At the tail of each equipment box on a rescue vehicle, a cover must keep rain out and carry the battery isolator, an emergency stop button and a charging socket, all with 22 mm threaded necks, where gloved hands can reach them. Taking the box's centre line and floor top as datum, the side panels' outer faces are at ±144 mm, the deck's underside is at 215 mm, and the frame takes M6 screws at ±120 mm, at heights 38 and 198. Behind the cover the frame is open to ±122 mm between heights 56 and 186; the isolator's body there is 56 mm across, the cover comes off for every battery change, and the two boxes of each vehicle make 400 covers a year.

Because the cover is removed often, it should be light and have few screws: a flat 2 mm sheet of 5052 aluminium, held by four. Laser cutting makes the outline and all seven holes in one setting, and powder coat protects it outdoors.

The sheet is 288 mm wide, flush with the side panels. It ends 0.5 mm under the deck and 6 mm below the floor's top, where water drips clear.

The isolator is the largest fitting, so it sits on the centre line at 110 mm height. Stop button and charging socket stand 80 mm to either side at 150 mm. That puts each 89 mm from the isolator's centre, room for a glove, and keeps all three inside the frame's opening. All fitting holes are 22.3 mm, and the pattern is symmetrical, so one panel serves both boxes.

CAD program (build123d, mm):

```python
"""Tail panel."""

from build123d import *

CLEAR = {3: 3.4, 4: 4.5, 5: 5.5, 6: 6.6, 8: 9, 10: 11, 12: 13}  # ISO 273
BOX_HALF = 144
SKIN = 2
PANEL_TOP = 214.5
PANEL_FOOT = -6
TAIL_SCREWS = [(u, h) for u in (-120, 120) for h in (38, 198)]
PANEL_HOLE = 22.3
ISOLATOR_AT, TAIL_BUTTON_AT, CHARGE_AT = (0, 110), (80, 150), (-80, 150)


def rounds(spots, d):
    """Round holes in a sketch."""
    with Locations(*spots):
        Circle(d / 2, mode=Mode.SUBTRACT)


def span(a0, a1, b0, b1, r=0, mode=Mode.ADD):
    """A rectangle in a sketch, by its edges."""
    with Locations(((a0 + a1) / 2, (b0 + b1) / 2)):
        if r:
            RectangleRounded(abs(a1 - a0), abs(b1 - b0), r, mode=mode)
        else:
            Rectangle(abs(a1 - a0), abs(b1 - b0), mode=mode)


with BuildPart() as p:
    with BuildSketch(Plane.XZ):
        span(-BOX_HALF, BOX_HALF, PANEL_FOOT, PANEL_TOP, 1)
        rounds(TAIL_SCREWS, CLEAR[6])
        rounds([ISOLATOR_AT, TAIL_BUTTON_AT, CHARGE_AT], PANEL_HOLE)  # IEC 60947-5-1, 22 mm
    extrude(amount=SKIN)

result = p.part
```
